Four wheels carry a withdrawable circuit breaker on its rails. The truck weighs about 105 kg; on uneven rails two wheels may bear it all, 515 N each. It rolls 200 mm between its two positions, slowly, and now and then right out for service.

Each wheel turns on a shoulder screw fixed in the chassis' side: shoulder 10 mm in diameter and 16 mm long, head 16 mm in diameter and 7 mm high. The axle lies 21 mm above the running surface.

The rail is a channel lying on its side, with 43 mm between its flanges. From the chassis' side, the lower flange begins at 2.5 mm and the channel's web stands at 25.5 mm; the corner between them has a 3 mm inside radius. Wheel and screw head must clear the web. The wheels get no regular greasing and see condensation. 2400 wheels a year.

With the axle at 21 mm the wheel is 42 mm in diameter, which leaves 1 mm under the upper flange. I turn it from cast nylon rod. Nylon runs on the steel screw without grease and doesn't rust. The bore is 10.2 mm and 15.6 mm long, so the mean pressure is 515 / (10 × 15.6) = 3.3 MPa.

The screw's head would otherwise stand out toward the rail's web. A recess of 17 mm takes it in, 0.5 mm below the wheel's face, and the tread can then run on past the head. The wheel ends 23.5 mm from the chassis, 2 mm short of the web.

The tread is 16.5 mm wide. Its outer edge is rounded by 2 mm, so that it runs on the flat and not up the channel's corner. On the inside a 24 mm hub spaces the tread 7 mm off the chassis. Between chassis and screw head the wheel has 0.4 mm of end play.

The model, in CadQuery:

```python
"""Wheel."""

import cadquery as cq

NYLON_BORE = 10.2
PLAY = 0.2  # gap to the chassis, and again to the screw's head
WHEEL_D = 42
WHEEL_RECESS = 17
AXLE_L = 16

r = WHEEL_D / 2
hub = cq.Workplane("XY", origin=(0, 0, PLAY)).circle(12).extrude(7 - PLAY)
result = (
    cq.Workplane("XY", origin=(0, 0, 7))
    .circle(r)
    .extrude(AXLE_L + 0.5)
    .faces("<Z")
    .edges()
    .fillet(1)
    .faces(">Z")
    .edges()
    .fillet(2)
    .union(hub)
    .faces(">Z")
    .workplane(origin=(0, 0, 0))
    .cboreHole(NYLON_BORE, WHEEL_RECESS, 7.5 + PLAY)
)
```
